A motor's rotor core is stacked 70 mm long from these sheets and carries eight poles in two rows of magnets, one behind the other. To cancel cogging, the second row must sit 7.5 degrees round from the first. The magnets are flat underneath, 35 mm wide and 6 mm thick, and their crowns must lie 52 mm from the axis. The core is shrunk with retaining compound onto a 45.05 mm shaft and passes 71.1 N m. Covers at both ends have eight 10 mm balancing holes on a 66 mm circle, and these must run straight through the core. With 140 sheets in a rotor and 6,000 rotors a year, 840,000 are needed.

Two rows at different angles could mean two sheets and two dies. Instead I turn the eight flats 3.75 degrees from the balancing holes. A sheet turned over then has them 3.75 degrees the other way, which gives the 7.5 degrees while the holes still line up.

The flats lie 46 mm from the axis, so a 6 mm magnet reaches 52. Each is 35.2 mm wide between ridges 1 mm high, which place the magnet with 0.1 mm of play on each side while its bond sets.

The holes lie near the middle of each pole, where the flux divides to both sides and the iron behind the magnet is least used. They leave 5.5 mm to the bore and 8 mm to the flat.

The bore is a plain 45 mm circle without a keyway, which would unbalance the rotor. M400-50A, 0.5 mm thick, is punched in a progressive die.

The model, in CadQuery:

```python
"""Rotor lamination."""

import math
import cadquery as cq

SHEET = 0.5
PUNCH_CORNER = 0.3
POLES, ROW_OFFSET, CORE_FLAT_R, RIDGE_H, CORE_BORE = 8, 7.5, 46, 1, 45
MAGNET_W = 35
MAGNET_PLAY = 0.1
BALANCE_PCD, BALANCE_D = 66, 10  # a hole under each pole runs through core and plates: the jig clocks them by it, and 15 mm of putty in it gives 78 g mm


def polar(r, degrees):
    return r * math.cos(math.radians(degrees)), r * math.sin(math.radians(degrees))


def turned(xy, degrees):
    return polar(math.hypot(*xy), math.degrees(math.atan2(xy[1], xy[0])) + degrees)


def rotor_outline():
    """Eight flats with a ridge between each two; they lie half the rows' offset from the holes, so a sheet turned over serves the second row."""
    half, ridge = MAGNET_W / 2 + MAGNET_PLAY, CORE_FLAT_R + RIDGE_H
    pole = [(ridge, -half), (CORE_FLAT_R, -half), (CORE_FLAT_R, half), (ridge, half)]
    return [turned(p, ROW_OFFSET / 2 + k * 360 / POLES) for k in range(POLES) for p in pole]


BALANCE_HOLES = [polar(BALANCE_PCD / 2, k * 360 / POLES) for k in range(POLES)]

lamination = (
    cq.Workplane("XY")
    .polyline(rotor_outline())
    .close()
    .extrude(SHEET)
    .edges("|Z")
    .fillet(PUNCH_CORNER)
    .faces(">Z")
    .workplane(origin=(0, 0, 0))
    .hole(CORE_BORE)
    .pushPoints(BALANCE_HOLES)
    .hole(BALANCE_D)
)

result = lamination
```
